The outer part of a live centre for a tailstock; it stands still while a spindle turns in it. Depths are from its front face.

- Fits a Morse 2 socket (DIN 228), 64 mm in and 5 mm out. An M10 x 12 plug, glued in flush, closes the inner end; a 10 mm screw tip pushes on the plug to free the shank.
- Ball bearing 28 x 8 at 6 to 14, clamped by an M29 x 0.75 ring, 6 long.
- Thrust bearing 24 mm across at 16 to 25, ball circle 17; one washer turns, and so does a 20 mm backing ring ahead of it, at 14 to 16.
- Needle bearing 10 x 8 at 41 to 49.
- Spindle: 9.5 mm from 25 to 38, narrowing to 6 mm from 40 to its end at 50.
- Thrust up to 4,200 N; 300 N sideways, 19.5 mm ahead of the face.
- The cutter needs it within 40 mm across.
- 3,000 a year.

Shank and bearing seats must run true to each other, and the shank gets wedged and freed for years. So it is 42CrMo4, turned, induction-hardened and ground. A 60 degree centre hole at each end, one at the 25 mm floor and one in the shank's end, carries it for grinding.

The head is 33.5 across and 28.5 long, with 2.75 mm of wall around most of the ball bearing. The wall is thinnest at the front thread, 1.25 mm, where the ring only clamps.

The chamber is 24.5, so the turning washer clears by 0.25. The floor behind it is 3.5 thick. The ball circle of 17 falls over the 17.4 neck, so thrust runs almost straight into the shank. The side load bends the neck at no more than 300 x 49/449 = 33 N/mm².

A 10.5 throat clears the spindle's tail by 0.5. The needle seat is 9.985, for a press fit.

CAD program (OpenSCAD, mm):

```openscad
// Centre housing.

$fn = 96;

CUP_GRIP = 0.015;
EDGE = 0.5;
BREAK = 0.3;
MT2_D = 17.78;
MT2_TAPER = 0.05;
MT2_IN = 64;
MT2_OUT = 5;
M10 = 10;
M10_CORE = 8.5;
CENTRE_D = 33.5;
CENTRE_L = 28.5;
NOSE_D = 31.5;
NOSE_L = 9;
BACK_D = 29;
BACK_L = 4.5;
NECK_D = 17.4;
NECK_W = 1;
BALL_D = 28;
BALL_W = 8;
BACKING_T = 2;
THRUST_W = 9;
NEEDLE_D = 10;
NEEDLE_W = 8;
NEEDLE_AT = 41;
CHAMBER_D = 24.5;
THROAT_D = 10.5;
GRIND_CENTRE_D = 11.5;  // the shank is ground between a centre hole at each end
CENTRE_ANGLE = 60;
RING_THREAD = 29;  // it clamps the ball bearing's outer ring
RING_PITCH = 0.75;
RING_L = 6;
RING_RELIEF_D = 29.2;
RING_RELIEF_W = 1.5;
PLUG_TAP_DEPTH = 16;
HOUSING_L = CENTRE_L + MT2_OUT + MT2_IN;
SEAT_END = RING_L + BALL_W;
THRUST_AT = SEAT_END + BACKING_T;
FLOOR_AT = THRUST_AT + THRUST_W;
THROAT_END = NEEDLE_AT - EDGE;
eps = 0.01;

// Radius of the taper so far in from the gauge line.
function morse_r(depth) = (MT2_D - MT2_TAPER * depth) / 2;

// Length of a drill's point.
function point_length(d, angle) = d / 2 / tan(angle / 2);

neck = CENTRE_L + NECK_W;
relief = RING_L - RING_RELIEF_W;
cup = NEEDLE_D - CUP_GRIP;

// Section of a bore between two heights.
module bore(d, start, end) {
    translate([-d / 2, start]) square([d, end - start]);
}

// Section of a conical cut, with a short straight lip before its mouth.
module taper(d1, d2, length) {
    polygon([[-d1 / 2, -eps], [d1 / 2, -eps], [d1 / 2, 0],
             [d2 / 2, length], [-d2 / 2, length], [-d1 / 2, 0]]);
}

// Section of a conical cut that ends in a point.
module point(d, angle) {
    polygon([[-d / 2, -eps], [d / 2, -eps], [d / 2, 0],
             [0, point_length(d, angle)], [-d / 2, 0]]);
}

// head and Morse shank
module body() {
    polygon([
        [0, 0],
        [NOSE_D / 2 - BREAK, 0],
        [NOSE_D / 2, BREAK],
        [CENTRE_D / 2, NOSE_L],
        [CENTRE_D / 2, CENTRE_L - BACK_L],
        [BACK_D / 2, CENTRE_L],
        [NECK_D / 2, CENTRE_L],
        [NECK_D / 2, neck],
        [morse_r(NECK_W - MT2_OUT), neck],
        [morse_r(MT2_IN - EDGE), HOUSING_L - EDGE],
        [morse_r(MT2_IN) - EDGE, HOUSING_L],
        [0, HOUSING_L]
    ]);
}

rotate_extrude()
difference() {
    body();

    bore(RING_THREAD, -eps, relief);
    bore(RING_RELIEF_D, relief, RING_L);
    bore(BALL_D, RING_L, SEAT_END);
    bore(CHAMBER_D, SEAT_END, FLOOR_AT);
    bore(THROAT_D, FLOOR_AT, THROAT_END);
    bore(cup, THROAT_END, NEEDLE_AT + NEEDLE_W);
    bore(M10_CORE, -eps, HOUSING_L + eps);
    bore(M10, HOUSING_L - PLUG_TAP_DEPTH, HOUSING_L + eps);

    // lead-in of the ball bearing's seat
    translate([0, RING_L]) taper(RING_THREAD - RING_PITCH, BALL_D, EDGE);

    // lead-in of the needle bearing's seat, and centre holes
    translate([0, THROAT_END]) point(THROAT_D, CENTRE_ANGLE);
    translate([0, FLOOR_AT]) point(GRIND_CENTRE_D, CENTRE_ANGLE);
    translate([0, HOUSING_L]) rotate(180) point(GRIND_CENTRE_D, CENTRE_ANGLE);
}
```
